Design the left outer panel of a light flying wing; 5,000 a year. Datum: x aft from the nose, y outboard from the centre, z up from the underside, in mm.

- Root y 150, edges x 144 and 474. Tip joint y 577, edges x 334 and 600.
- Spar tube: Ø10, x 292, z 6.5, to y 368.5.
- Peg: Ø6, x 375, z 9, 65 deep.
- Tab: 24 × 3, x 235, underside z 24, 50 deep.
- Servo on its side: 22.8 × 12.2, ears 32.3, y 265 to 288, shaft outboard at x 353, arm 13; lead to the root.
- Tip's tongue: 90 × 22, x 425, above z 11.
- Fin: reaches 11 into the root, aft of x 412.
- Flap: ±20°, hinge 56 ahead of the trailing edge, z 10.5; four Ø2.5 shanks, 24 deep, 125 apart, first 45 along.

Bending just beyond the spar: 1.7 N·m.

The panel must be light, and it has to hold many inserts without brackets. I mould it solid from EPO beads at 30 g/L, about 70 g.

The two mould halves part along the wing's edges, so every pocket opens up or down. Spar, servo and lead go in from below; peg, tab and tip tongue from above. At least 13 mm of foam stays over the spar tube.

The section is reflexed, because there is no tail to trim it, and nearly flat underneath. Beyond the spar it is about 28 mm thick, with a section modulus near 17,000 mm³: 1.7 N·m gives 0.10 MPa, which bare foam should bear; a load test must confirm it.

The rear face leans 13° from the hinge line, half of a V-groove that opens downward and lets the flap swing 20°. The hinge holes are drilled after moulding, 2.6 mm wide, and rise 8° forward into the thicker foam.

CAD program (CadQuery, mm):

```python
"""Left wing. Here x runs forward from the nose, so the brief's x values are negative."""

import math
import cadquery as cq

DRAFT = 2  # of foam pockets
SCARF = 0.6  # lean of the faces where two foam mouldings meet
GLUE = 0.05
ABOVE, BELOW = 70, -75  # pockets run out to these heights
JOINT_Y, TIP_Y = 150, 577
ROOT_LEAD, ROOT_TRAIL = -144, -474
LEAD_SWEEP, TRAIL_SWEEP = 24, 16.5
LEAD_Z, TRAIL_Z = 5.5, 6.5
ROOT_CROWN, OUTER_CROWN, WING_BELLY = 24, 19, 5.2  # above and below the chord
EDGE = 3.2  # thickness of the trailing edges
STATIONS = (0.025, 0.1, 0.22, 0.38, 0.56, 0.73, 0.87, 0.95, 1)  # parts of the chord at which a section has its heights
FOIL_UP = (0.31, 0.7, 0.98, 1, 0.77, 0.45, 0.19, 0.07, 0)  # reflexed
FOIL_DOWN = (0.65, 1, 1.03, 1, 1, 0.97, 0.8, 0.35, 0)
KEY_X, KEY_W, KEY_L, KEY_Z = -425, 90, 22, 11  # the tip's tongue


def lead_x(y):
    return ROOT_LEAD - (y - JOINT_Y) * math.tan(math.radians(LEAD_SWEEP))


def trail_x(y):
    return ROOT_TRAIL - (y - JOINT_Y) * math.tan(math.radians(TRAIL_SWEEP))


def foil(y, lead, trail, lead_z, trail_z, crown, belly):
    """A row of the wing: its station, both edges, and the heights of its top and its underside."""
    chord = [lead_z + (trail_z - lead_z) * f for f in STATIONS]
    top = [z + crown * up + EDGE / 2 * f for z, up, f in zip(chord, FOIL_UP, STATIONS)]
    under = [z - belly * down - EDGE / 2 * f for z, down, f in zip(chord, FOIL_DOWN, STATIONS)]
    return (y, lead, trail, lead_z, *top, *under)


def wing_row(y):
    crown = ROOT_CROWN + (OUTER_CROWN - ROOT_CROWN) * (y - JOINT_Y) / (TIP_Y - JOINT_Y)
    return foil(y, lead_x(y), trail_x(y), LEAD_Z, TRAIL_Z, crown, WING_BELLY)


FIN_HALF = 11
FIN_STEP_X = -412
SPAR_X, SPAR_Z, SPAR_END = -292, 6.5, 368
SOCKET_D = 10
PEG_X = -375
PEG_Z = 9
PEG_D = 6
PEG_OUT = 65
TAB_X = -235
TAB_Z = 24
TAB_W = 24
TAB_OUT = 50
ELEVON_CHORD = 56
HINGE_Z, HINGE_SLOPE, HINGE_GAP, HINGE_BEVEL = 10.5, 8, 3, 13
HINGE_FIRST, HINGE_PITCH, HINGE_COUNT = 45, 125, 4
SHANK_L = 24
SHANK_HOLE = 2.6
SHANK_POINT = SHANK_HOLE / 2 / math.tan(math.radians(59))  # the drill's cone
SERVO_X, SERVO_Y = -353, 281
SERVO_L, SERVO_W, SERVO_UP, SERVO_DOWN, SERVO_AXIS = 22.8, 12.2, 6.8, 15.9, 6.1
SERVO_EARS = 32.3
SERVO_EAR_T = 2.5
GROOVE_W = 3
GROOVE_Z = 6
GROOVE_X = -316
GROOVE_R = 20
LEAD_Y = SERVO_Y - SERVO_DOWN + 4
HINGE = cq.Location((ROOT_TRAIL + ELEVON_CHORD, JOINT_Y, HINGE_Z), (0, 0, 1), TRAIL_SWEEP)  # y runs out along the left hinge
HINGES_AT = [HINGE * cq.Location((0, HINGE_FIRST + k * HINGE_PITCH, 0), (0, 1, 0), -HINGE_SLOPE) for k in range(HINGE_COUNT)]  # x runs along the wing's shank


def outline(row):
    """One section: a top and an underside that leave the leading edge upright, and a blunt trailing edge."""
    y, lead, trail, lead_z, *heights = row
    sides = []
    for side in (heights[:len(STATIONS)], heights[len(STATIONS):]):
        points = [cq.Vector(lead, y, lead_z), *(cq.Vector(lead + (trail - lead) * f, y, z) for f, z in zip(STATIONS, side))]
        ways = [cq.Vector(0, 0, side[0] - lead_z), (points[-1] - points[-2]) * 0.8]
        sides.append(cq.Edge.makeSpline(points, tangents=ways, parameters=list(range(len(points))), scale=False))
    return cq.Wire.assembleEdges([sides[0], cq.Edge.makeLine(sides[0].endPoint(), sides[1].endPoint()), sides[1]])


def skin(rows, ruled=False):
    return cq.Solid.makeLoft([outline(row) for row in rows], ruled)


WING_LOFT = [wing_row(JOINT_Y - 2 + k * (TIP_Y - JOINT_Y + 4) / 8) for k in range(9)]


def pocket(x0, x1, y0, y1, floor, to, radius=3, draft=DRAFT):
    """A pocket with round corners that widens from its floor."""
    shape = cq.Sketch().rect(x1 - x0, y1 - y0)
    if radius:
        shape = shape.vertices().fillet(radius).reset()
    return (
        cq.Workplane("XY", origin=((x0 + x1) / 2, (y0 + y1) / 2, floor))
        .placeSketch(shape)
        .extrude(to - floor, taper=-draft)
    )


def tube_slot(x, z, d, y0, y1, to):
    """A slot along y with a round floor, for a tube that is laid in and glued."""
    r, way = d / 2 + GLUE, math.copysign(1, to - z)
    lean = abs(to - z) * math.tan(math.radians(DRAFT))
    return (
        cq.Workplane("XZ", origin=(0, y0, 0))
        .moveTo(x - r, z)
        .threePointArc((x, z - way * r), (x + r, z))
        .lineTo(x + r + lean, to)
        .lineTo(x - r - lean, to)
        .close()
        .extrude(y0 - y1)
    )


def groove(points):
    """The servo lead's groove in the underside."""
    depth = GROOVE_Z + 20
    way = cq.Wire.makePolygon([cq.Vector(x, y, GROOVE_Z) for x, y in points]).fillet(GROOVE_R)
    floor = way.offset2D(GROOVE_W / 2)[0]
    mouth = way.offset2D(GROOVE_W / 2 + depth * math.tan(math.radians(DRAFT)))[0]
    return cq.Workplane(obj=cq.Solid.makeLoft([floor, mouth.moved(cq.Location((0, 0, -depth)))], True))


def beyond(y, way, opens):
    """All that lies past a joint face at y; the face leans so that the mould leaves upward (1) or downward (-1)."""
    lean = -way * opens * math.tan(math.radians(SCARF))
    low, high = (-20, ABOVE) if opens > 0 else (BELOW, 45)
    return (
        cq.Workplane("YZ", origin=(-100, 0, 0))
        .polyline([(y + lean * low, low), (y + way * 90, low), (y + way * 90, high), (y + lean * high, high)])
        .close()
        .extrude(-560)
    )


def hinge_bevel(way):
    """All that lies past one flank of the hinge's V-groove: behind the wing's (-1), or ahead of the elevon's (1)."""
    slope = math.tan(math.radians(HINGE_BEVEL))
    room = (
        cq.Workplane("XZ", origin=(0, -130, 0))
        .polyline([(-way * (HINGE_GAP / 2 - 25 * slope), 25), (way * 330, 25), (way * 330, BELOW), (-way * (HINGE_GAP / 2 - BELOW * slope), BELOW)])
        .close()
        .extrude(-700)
    )
    return cq.Workplane(obj=room.val().moved(HINGE))


def hinge_holes(way):
    """The drilled holes for the hinges' shanks, in the wing (1) or the elevon (-1)."""
    r = SHANK_HOLE / 2
    hole = (
        cq.Workplane("XY")
        .polyline([(0, 0), (0, r), (way * (SHANK_L - SHANK_POINT), r), (way * SHANK_L, 0)])
        .close()
        .revolve(360, (0, 0, 0), (1, 0, 0))
    )
    return [cq.Workplane(obj=hole.val().moved(at)) for at in HINGES_AT]


def fin_notch():
    return pocket(FIN_STEP_X - 90, FIN_STEP_X, JOINT_Y - FIN_HALF, JOINT_Y + FIN_HALF, -2, ABOVE, 0, SCARF)


def tongue(play):
    return pocket(KEY_X - KEY_W / 2 - play, KEY_X + KEY_W / 2 + play, TIP_Y - KEY_L - play, TIP_Y + 20, KEY_Z - play, ABOVE, 5)


def wing_pockets():
    """What the upper and the lower half of the mould take out of the left wing's skin."""
    front, roof = SERVO_X + SERVO_AXIS, SERVO_W + GLUE
    ears = (SERVO_EARS - SERVO_L) / 2
    upper = [beyond(TIP_Y, 1, 1), tongue(GLUE), fin_notch(),
             tube_slot(PEG_X, PEG_Z, PEG_D, JOINT_Y - 5, JOINT_Y + PEG_OUT + 1, ABOVE),
             pocket(TAB_X - TAB_W / 2 - 0.2, TAB_X + TAB_W / 2 + 0.2, JOINT_Y - 9, JOINT_Y + TAB_OUT + 0.2, TAB_Z, ABOVE)]
    lower = [beyond(JOINT_Y, -1, -1), hinge_bevel(-1), tube_slot(SPAR_X, SPAR_Z, SOCKET_D, JOINT_Y - 5, SPAR_END + 1, BELOW),
             pocket(front - SERVO_L - 0.2, front + 0.2, SERVO_Y - SERVO_DOWN - 0.2, SERVO_Y + SERVO_UP + 3, roof, BELOW, 0.6),
             pocket(front - SERVO_L - ears - 0.3, front + ears + 0.3, SERVO_Y - 0.3, SERVO_Y + SERVO_EAR_T + 0.3, roof + 0.3, BELOW, 0.5),
             pocket(SERVO_X - 16, SERVO_X + 14, SERVO_Y + SERVO_UP + 0.3, SERVO_Y + 18, roof + 0.6, BELOW),
             groove([(front - 3, LEAD_Y), (GROOVE_X, LEAD_Y - 4), (GROOVE_X, JOINT_Y - 5)])]
    return upper, lower


def foam(shape, pockets):
    """A foam moulding: its skin, less each pocket in turn."""
    piece = cq.Workplane(obj=shape)
    for group in pockets:
        for cutter in group:
            piece = piece.cut(cutter)
    return piece


def make_left_wing():
    return foam(skin(WING_LOFT, ruled=True), [*wing_pockets(), hinge_holes(1)])


result = make_left_wing()
```
